- Protects the rim of a ring magnet in a crawler's wheel from water, grit and weld spatter.
- The magnet is 76 mm across and 10 mm wide, nickel-plated and brittle. Datum: its axis and mid-plane.
- On each side stands a steel pole, 80 mm across, which rolls on the wall. The poles are 10.2 mm apart.
- The poles must keep touching the wall, and no flux may short-circuit from one to the other through the guard.
- It has to stay on for good, outdoors and wet.
- 80 are needed each year.

Steel here would bridge the two poles and steal the wheel's grip, so the guard is aluminium, turned from 6061 bar.

The bore is 76.2 mm, which leaves 0.1 mm all round for epoxy and puts no squeeze on the brittle magnet. Its width is the magnet's own 10 mm, so the poles, 10.2 apart, never clamp it; the epoxy fills the gaps at its sides too and keeps water out.

Outside it measures 78.5 mm. That leaves a wall of 1.15 mm against knocks and keeps the ring 0.75 mm below the rims, so on flat steel only the poles touch. The edges have 0.3 mm chamfers, which help it over the magnet without chipping the plating.

The part in FreeCAD (millimetres):

```python
"""Magnet guard."""

import FreeCAD as App
import Part
from FreeCAD import Vector

LEAD = 0.3  # edge chamfer; usually 0.5, but this thin ring takes 0.3 instead
MAGNET_D = 76
MAGNET_W = 10
MAGNET_GUARD_D = 78.5


def make_magnet_guard():
    """Bonded round the magnet with epoxy, which also fills the gaps to the poles: it keeps off water, grit and weld spatter"""
    base = Vector(0, 0, -MAGNET_W / 2)
    ring = Part.makeCylinder(MAGNET_GUARD_D / 2, MAGNET_W, base)
    ring = ring.cut(Part.makeCylinder((MAGNET_D + 0.2) / 2, MAGNET_W, base))
    rims = [e for e in ring.Edges if isinstance(e.Curve, Part.Circle)]
    return ring.makeChamfer(LEAD, rims)


result = make_magnet_guard()
Part.show(result)
```
